- Carries a double gripper's centre block on a robot's tool flange, off to one side so that a camera can see past it.
- Datum: flange axis and face; x points to the camera.
- Flange: Ø63 face, recess Ø31.5 × 6 deep, four M6 threads 11 deep on Ø50 at 45°, and a Ø6 pin standing 6 mm out at (25, 0).
- Block: 42 mm along x, centred at x = −57, and 110 mm across. M6 threads 12 deep at (−50, ±22) and (−69, ±22); Ø5 dowels standing 6 mm out at (−60, ±36).
- Keep clear of everything beyond x = 35.
- The wrist behind is Ø86, set back 8 mm from the flange face.
- Load: 54 N·m in any direction if the tool jams.
- Coolant mist. 1,000 a year.

The load has to travel from a round flange to a block beside it, so the part is a flat plate: a Ø63 disc with a wing 108 mm wide. I mill it from 6061-T6, 10 mm thick, and anodise it against coolant.

The weakest section runs through two flange screws, whose Ø11 counterbores leave 41 mm of full thickness. There 54 N·m gives 6 × 54,000 / (41 × 10²) = 79 MPa, well under the alloy's yield of about 275. The corners where disc meets wing have a 10 mm radius.

A 3 mm pilot of Ø31.46 centres the plate in the recess, and the flange's pin clocks it. The pin's hole narrows to Ø5 towards the front, so the pin can't work its way out. The flange screws are sunk 6.2 mm, under the surface. The block's screws come from behind, where their heads lie outside the Ø86 wrist and need no counterbore.

The model, in FreeCAD:

```python
"""Adapter."""

import math
import FreeCAD as App
import Part
from FreeCAD import Vector

PLAY = 0.02
CLEAR = {2: 2.4, 2.5: 2.9, 3: 3.4, 4: 4.5, 5: 5.5, 6: 6.6, 8: 9, 10: 11}
ISO_BOSS, ISO_RECESS, ISO_CIRCLE, ISO_PIN = 31.5, (15.75, 6), 25, 6  # ISO 9409-1-50-4-M6
ADAPTER = 10
ADAPTER_WING = (-28, -78, 54)
BLOCK_SCREWS = ((-50, 22), (-50, -22), (-69, 22), (-69, -22))
BLOCK_DOWELS = (5, 12, ((-60, 36), (-60, -36)))


def polar(r, angle):
    return (r * math.cos(math.radians(angle)), r * math.sin(math.radians(angle)))


def circle_of(count, r, start=0):
    return [polar(r, start + 360 * k / count) for k in range(count)]


def bores(table):
    """The room that a table of holes takes."""
    rooms = []
    for z, way, points, d, depth, kind in table:
        axis = Vector(0, 0, way)
        for x, y in points:
            mouth = Vector(x, y, z)
            rooms.append(Part.makeCylinder(d / 2, depth, mouth, axis))
            if kind == "ream":
                core, drilled = round(d - 0.2, 1) / 2, depth + 0.8
                rooms.append(Part.makeCylinder(core, drilled, mouth, axis))
                rooms.append(Part.makeCone(core, 0, core * math.tan(math.radians(20)), mouth + axis * drilled, axis))
    return rooms


def adapter_holes():
    """Rows of face height, direction along z, points, diameter, depth and kind."""
    top, points = ADAPTER, circle_of(4, ISO_CIRCLE, 45)
    return [
        (top, -1, points, CLEAR[6], ADAPTER, "through"),
        (top, -1, points, 11, 6.2, "flat"),
        (top, -1, [(ISO_CIRCLE, 0)], ISO_PIN - 1, ADAPTER, "through"),
        (top, -1, BLOCK_SCREWS, CLEAR[6], ADAPTER, "through"),
        (top, -1, BLOCK_DOWELS[2], BLOCK_DOWELS[0] + 0.02, BLOCK_DOWELS[1] / 2 + 0.3, "ream"),
        (0, 1, [(ISO_CIRCLE, 0)], ISO_PIN + 0.02, 6.5, "ream"),  # the step keeps the flange's pin in
    ]


start, end, wide = ADAPTER_WING
corners = [(0, ISO_BOSS), (start, ISO_BOSS), (start, wide), (end, wide), (end, -wide), (start, -wide), (start, -ISO_BOSS), (0, -ISO_BOSS)]
wing = Part.makePolygon([Vector(x, y, 0) for x, y in corners])
boss = Part.Arc(Vector(0, -ISO_BOSS, 0), Vector(ISO_BOSS, 0, 0), Vector(0, ISO_BOSS, 0)).toShape()
adapter = Part.Face(Part.Wire(wing.Edges + [boss])).extrude(Vector(0, 0, ADAPTER))

# the upright edges are the only ones centred at half height
upright = [e for e in adapter.Edges if abs(e.CenterOfMass.z - ADAPTER / 2) < 0.01]
adapter = adapter.makeFillet(10, [e for e in upright if abs(e.CenterOfMass.x - start) < 0.01 and abs(e.CenterOfMass.y) < wide - 1])
upright = [e for e in adapter.Edges if abs(e.CenterOfMass.z - ADAPTER / 2) < 0.01]
adapter = adapter.makeFillet(3, [e for e in upright if abs(e.CenterOfMass.y) > wide - 1])

pilot = Part.makeCylinder(ISO_RECESS[0] - PLAY, 3, Vector(0, 0, -3))  # pilot for the tool flange's recess
adapter = adapter.fuse(pilot).removeSplitter()
for room in bores(adapter_holes()):
    adapter = adapter.cut(room)

result = adapter
Part.show(result)
```
